Please close the blind end of a 40 mm air cylinder that works at up to 8 bar.

Starting from the barrel's end face, the bore is widened to 48 mm for a depth of 14.2 mm. An air hole, 4 mm across, enters the barrel 20 mm from that face. A cap is bolted over the end and has to seat on the barrel itself, never on your part. The cap has a matching recess, 48 mm across and 2 mm deep, and should be centred by what you put in it. An M6 screw comes through the cap 18 mm below the cylinder's axis and reaches 7.5 mm past the recess floor. It ties your part to the cap, so that both come off together when the seals are renewed.

Pressure acts on the full 48 mm, so the plug leans on the cap with 0.8 x 1810 = 1450 N. A solid disc carries that without effort, and I turn it from 6061-T6 bar like the metal around it.

It is 16 long: 14 in the barrel and 2 in the cap. The two recesses add up to 16.2, and the 0.2 left over makes sure that the cap closes on the barrel. At 47.95 across, the plug slides into both and centres the cap. Its inner face stays 4 short of the air hole's edge.

One groove, 2.65 wide and 44.9 at its root, squeezes a 2 mm O-ring by 22%. It starts 4 from the inner face.

The M6 thread is 9.5 deep from the outer face. Its core hole stops 4.5 short of the pressure side, so the screw opens no leak path.

The part in FreeCAD (millimetres):

```python
"""Tail plug. z = 0 faces the piston."""

import FreeCAD as App
import Part
from FreeCAD import Vector

EDGE = 0.5  # broken edges and lead-ins
PITCH = {4: 0.7, 5: 0.8, 6: 1, 8: 1.25}
SCREW = 6  # M6, through the cap
AXIS_Z = 63
PLUG_SCREW_Z = 45
SEAT_PLAY = 0.05  # of spigots in their seats
RING_GROOVE_W = 2.65
RING_GROOVE_DEEP = 1.55
PLUG_D, PLUG_IN, PLUG_PILOT, PLUG_GROOVE_AT, PLUG_TAP = 48, 14, 2, 4, 9.5
PLUG_L = PLUG_IN + PLUG_PILOT


def drilled(d, depth):
    return Part.makeCylinder(d / 2, depth, Vector(0, 0, -depth))


def tapped(d, depth):
    """A blind thread, with two pitches of core hole under it."""
    return drilled(d, depth).fuse(drilled(d - PITCH[d], depth + 2 * PITCH[d]))


def half_section(points):
    """The face of a turned piece, from (diameter, z) corners."""
    corners = [Vector(d / 2, 0, z) for d, z in points]
    return Part.Face(Part.makePolygon(corners + corners[:1]))


def groove(outer, root, z, width):
    return [(outer, z), (root, z), (root, z + width), (outer, z + width)]


d = PLUG_D - SEAT_PLAY
plug = half_section([(0, 0), (d - 2 * EDGE, 0), (d, EDGE), *groove(d, PLUG_D - 2 * RING_GROOVE_DEEP, PLUG_GROOVE_AT, RING_GROOVE_W),
                     (d, PLUG_L - EDGE), (d - 2 * EDGE, PLUG_L), (0, PLUG_L)]).revolve(Vector(0, 0, 0), Vector(0, 0, 1), 360)
plug = plug.cut(tapped(SCREW, PLUG_TAP).translated(Vector(0, PLUG_SCREW_Z - AXIS_Z, PLUG_L)))

result = plug
Part.show(result)
```
